This cover closes the belt drive on either side of a pool robot; one shape must fit both. Datum: robot centre, floor z = 0, x outward.

- Chassis bosses, cored 3.3 mm: faces at x 188, at (y, z) = (±112, 97) and (±90, 48).
- Belt pulleys, 73 mm across, at (±156, 45), out to x 186.9; hollow within 56.6 mm across, down to x 181.8.
- Axle ends, 10 mm, on the same centres, to x 192: locate them. A 20 mm washer on each, out to x 185.2, keeps the wheel on.
- Idler posts at (±40.5, 70): 9 mm noses from x 188.8 to 194.8, each leaning on the cover with about 50 N. A loose sleeve round each post ends at x 188.7 and must be kept on.
- Two conical wheels, 15.4 mm bore, 54 mm across, x 188 to 199, with hubs that reach in to x 185.5, turn at (±156, 45) and must show.
- A 12 mm foam float hangs inside at (±25.5, 120), with 7 mm holes.
- The robot's shell stands behind the cover's upper part: its side is at x 169.5 at z 96, and leans in to x 166.6 at z 169.

Stay within x 225 and clear of the floor by 10 mm. It knocks against pool walls. 40,000 a year.

Tough ABS, moulded with a 2.5 mm wall and drawn along x, takes the knocks. Everything inside points along x too, so bosses, pegs and sockets leave the mould without slides. The shape is symmetrical fore and aft, and turned half round it fits the other side.

The outline is an arch with two round tips of 31 mm radius about the axles, which end 14 mm above the floor; between them the foot hangs down to z 10.4, its lowest point. Upright folds in the face stiffen it. The outer face lies at x 202.5.

In each tip a 15 mm post carries the wheel, and its stepped bore takes the axle's end. A window part of the way round the post shows the wheel. Two sockets hold the idler posts' noses, so the posts are held at both ends. The inner edge at x 187.6 clears the pulleys by 0.7 mm; the wheel posts reach 1.5 mm into the pulleys' hollows and stop 0.2 mm short of the washers. The cover shuts off the drive from the side only: the pulleys stand 5.5 mm out past the tips, and the belt's lower run passes at z 10, with teeth that reach up to z 11.6. A foot that arched up to z 20 would leave 8.4 mm above them, and fingers could reach over the belt to the place where it runs onto the pulleys. So between the tips the foot comes down to z 10.4: it stands 2.6 mm in front of the belt's edge, and still clears the floor by 10 mm. Where it rises to the tips, the gap above the teeth stays under 2 mm until the pulleys' rims cover it. The pulleys and the belt's back stay bare from below and at the ends, so the robot must also carry a warning to cut the power before it is handled. The screw heads sit in recesses.

The part in CadQuery (millimetres):

```python
"""Side cover. The right side cover, in place."""

import math
import cadquery as cq

BOTH = (-1, 1)
THIN_WALL = 2.5
DRAFT = 1
CLEAR = 4.6
ROLLER_Y = 156
ROLLER_Z = 45
AXLE_D = 10
AXLE_END = 192
BELT_X = 169
BELT_W = 16
IDLER_Y = 42
IDLER_Z = 70
ECCENTRIC = 1.5
IDLER_POST_Y = IDLER_Y - ECCENTRIC
POST_NOSE_D = 9
IDLER_END = BELT_X + BELT_W + 3.8
IDLER_POSTS = [(s * IDLER_POST_Y, IDLER_Z) for s in BOTH]
COVER_X, COVER_RIM_X, COVER_EDGE_X, TIP_R, TIP_ANGLE = 202.5, 189.5, 187.6, 31, 47
ARCH = [(0, 169), (50, 160), (100, 133), (142, 100)]
FOOT_RISE, FOOT_CREASE_RISE, FOOT_FLAT_Y = -3.5, 2.5, 105  # between the tips the lower edge hangs in front of the belt's lower run, and keeps fingers out
PLEAT_PITCH, PLEAT_FOOT_Z, PLEAT_TOP_Z, PLEAT_DEPTHS = 51, 44, 175, (12, 13, 17.5)
COVER_SCREWS = [(s * y, z) for s in BOTH for y, z in ((112, 97), (90, 48))]
COVER_SEAT_X = 188
WHEEL_POST_X = 185.4
WHEEL_POST_D = 15
WHEEL_R = 27
WINDOW_FROM, WINDOW_TO = -88, 52
FLOAT_X = 173
FLOAT_PEG_D = 7
FLOAT_PEGS = [(-25.5, 120), (25.5, 120)]


def polar(radius, angle):
    return radius * math.cos(math.radians(angle)), radius * math.sin(math.radians(angle))


def slope(angle):
    return math.tan(math.radians(angle))


def turned(*corners, at):
    """Revolves a section of (radius, height) corners about the line along x through the point at."""
    plane = cq.Plane(origin=at, xDir=(0, 1, 0), normal=(0, 0, -1))
    return cq.Workplane(plane).polyline(corners).close().revolve(360, (0, 0, 0), (0, 1, 0))


def pins(x, spots, d, length, draft):
    """Round bosses or holes of diameter d that start at x, which narrow by their draft."""
    pin = cq.Solid.makeCone(d / 2, d / 2 - length * slope(draft), length)
    return cq.Workplane("YZ", origin=(x, 0, 0)).pushPoints(spots).eachpoint(lambda loc: pin.moved(loc), True)


def spline(poles):
    """The uniform cubic spline with these poles, drawn through its knots."""
    first = (poles[1] * 3 + poles[2] * 7 + poles[3] * 2) * (1 / 12)
    last = (poles[-2] * 3 + poles[-3] * 7 + poles[-4] * 2) * (1 / 12)
    inner = [(a + b * 4 + c) * (1 / 6) for a, b, c in zip(poles[2:-2], poles[3:-2], poles[4:-2])]
    knots = [poles[0], first, *inner, last, poles[-1]]
    tangents = [(poles[1] - poles[0]) * 3, (poles[-1] - poles[-2]) * 3]
    return cq.Edge.makeSpline(knots, tangents=tangents, parameters=[float(k) for k in range(len(knots))], scale=False)


def sewn(faces):
    solid = cq.Solid.makeSolid(cq.Shell.makeShell(faces))
    return solid if solid.Volume() > 0 else solid.fix()


def cover_outline(x, arch_inset, tip_inset, rise=FOOT_RISE):
    """The outline of a side cover at x: an arch, two round tips and a foot that rises between them, or hangs if rise is negative."""
    radius = TIP_R - tip_inset
    dy, dz = polar(radius, TIP_ANGLE)
    rim = [cq.Vector(0, y, z) for y, z in ARCH] + [cq.Vector(0, ROLLER_Y, ROLLER_Z) + cq.Vector(0, *polar(TIP_R, TIP_ANGLE))]
    ways = [cq.Vector(0, 1, 0), *((b - a).normalized() for a, b in zip(rim, rim[2:]))]
    insets = [arch_inset, arch_inset, arch_inset, (arch_inset + tip_inset) / 2]
    half = [(p.y + w.z * i, p.z - w.y * i) for p, w, i in zip(rim, ways, insets)] + [(ROLLER_Y + dy, ROLLER_Z + dz)]
    points = [cq.Vector(x, -y, z) for y, z in half[:0:-1]] + [cq.Vector(x, y, z) for y, z in half]
    along = polar(1, 90 - TIP_ANGLE)
    arch = cq.Edge.makeSpline(points, tangents=[cq.Vector(0, along[0], along[1]), cq.Vector(0, along[0], -along[1])])
    tips = [
        cq.Edge.makeThreePointArc(
            cq.Vector(x, s * (ROLLER_Y + dy), ROLLER_Z + dz),
            cq.Vector(x, s * (ROLLER_Y + radius), ROLLER_Z),
            cq.Vector(x, s * ROLLER_Y, ROLLER_Z - radius),
        )
        for s in (1, -1)
    ]
    poles = [(ROLLER_Y, 0), (ROLLER_Y - 17, 0), (FOOT_FLAT_Y + 17, 0.8 * rise), (FOOT_FLAT_Y - 17, rise), (FOOT_FLAT_Y / 3, rise)]
    foot = spline([cq.Vector(x, s * y, ROLLER_Z - radius + z) for s in (1, -1) for y, z in poles[::s]])
    return [arch, tips[0], foot, tips[1]]


def cover_form(depth=0, rim_r=0):
    """The solid form of the right side cover, or what lies depth under its surface; rim_r rounds the crease of its rim."""
    rim_x = COVER_RIM_X - 0.45 * depth
    rings = [
        cover_outline(160 - depth, depth - 0.8, depth - 0.8),
        cover_outline(rim_x, depth, depth),
        cover_outline(COVER_X + 1 - depth, 22 + 0.3 * depth, 17 + 0.3 * depth, FOOT_CREASE_RISE),
    ]
    walls = [cq.Face.makeRuledSurface(p, q) for a, b in zip(rings, rings[1:]) for p, q in zip(a, b)]
    ends = [cq.Face.makeFromWires(cq.Wire.assembleEdges(rings[k])) for k in (0, -1)]
    form = sewn(walls + ends)
    if rim_r:
        form = form.fillet(rim_r, [edge for edge in form.Edges() if abs(edge.Center().x - rim_x) < 0.01])
    top, pleats = COVER_X - 1.1 * depth, []
    for z, share in ((0, 0), (PLEAT_FOOT_Z, 0), (PLEAT_TOP_Z, 1)):
        line = [(top - (0.5 + share * PLEAT_DEPTHS[abs(k) // 2]) * (k % 2 == 0), k * PLEAT_PITCH / 2, z) for k in range(-5, 6)]
        corners = [(150, -220, z), (top, -220, z), *line, (top, 220, z), (150, 220, z)]
        pleats.append(cq.Wire.makePolygon([cq.Vector(*c) for c in corners], close=True))
    return cq.Workplane(obj=form).intersect(cq.Workplane(obj=cq.Solid.makeLoft(pleats, True)))


COVER_CUTBACK = [(140, -10), (COVER_EDGE_X, -10), (COVER_EDGE_X, 84), (170.2, 92), (167.3, 180), (140, 180)]  # x, z: room for belt and shell
WHEEL_FACE = [(WHEEL_R, 189.4), (14.5, 199)]  # radius, x

tips = [(s * ROLLER_Y, ROLLER_Z) for s in BOTH]

inside = (
    cq.Workplane()
    .union(pins(COVER_SEAT_X, COVER_SCREWS, 13, 16, -DRAFT))
    .union(pins(FLOAT_X, FLOAT_PEGS, FLOAT_PEG_D, 30, -0.5))
    .cut(pins(FLOAT_X, FLOAT_PEGS, FLOAT_PEG_D - 3, 30, 0.5))
)
for y, z in IDLER_POSTS:  # a socket holds the post, and keeps the sleeve on it
    r = POST_NOSE_D / 2
    inside = inside.union(turned((r + 0.6, 0.1), (r + 2.2, 0.1), (r + 2.35, 16), (r - 0.08, 16), (r + 0.05, 0.6), at=(IDLER_END, y, z)))
inside = inside.intersect(cover_form(THIN_WALL / 2))

cover = (
    cover_form()
    .cut(cover_form(THIN_WALL, THIN_WALL))
    .cut(cq.Workplane("XZ").polyline(COVER_CUTBACK).close().extrude(220, both=True))
    .union(inside)
    .cut(pins(COVER_SEAT_X + THIN_WALL, COVER_SCREWS, 9, 14, -DRAFT))
    .cut(cq.Workplane("YZ", origin=(COVER_SEAT_X, 0, 0)).pushPoints(COVER_SCREWS).circle(CLEAR / 2).extrude(THIN_WALL))
)
for s, (y, z) in zip(BOTH, tips):
    axis = (0, y, z)
    wheel_room = turned((0, 180), (WHEEL_R + 0.7, 180), *[(r + 0.6, x + 0.4) for r, x in WHEEL_FACE], (0, WHEEL_FACE[1][1] + 0.4), at=axis)
    post = turned((0, WHEEL_POST_X), (WHEEL_POST_D / 2 - 0.7, WHEEL_POST_X), (WHEEL_POST_D / 2 - 0.2, WHEEL_POST_X + 0.5), (WHEEL_POST_D / 2, 201), (0, 201), at=axis)
    bore = turned((0, WHEEL_POST_X - 1), (AXLE_D / 2 + 0.6, WHEEL_POST_X), (AXLE_D / 2 + 0.2, WHEEL_POST_X + 0.6), (AXLE_D / 2 + 0.1, AXLE_END + 0.4), (3.9, AXLE_END + 0.4), (4, COVER_X - 1), (6, COVER_X + 0.5), (0, COVER_X + 0.5), at=axis)
    sector = [(0, 0)] + [(s * u, v) for u, v in (polar(60, a) for a in (WINDOW_FROM, -20, WINDOW_TO))]
    window = (
        cq.Workplane("YZ", origin=(186, y, z))
        .circle(WHEEL_R + 1.1)
        .circle(10.5)
        .extrude(20)
        .intersect(cq.Workplane("YZ", origin=(186, y, z)).polyline(sector).close().extrude(20))
    )
    cover = cover.cut(wheel_room).union(post).cut(bore).cut(window)

result = cover
```
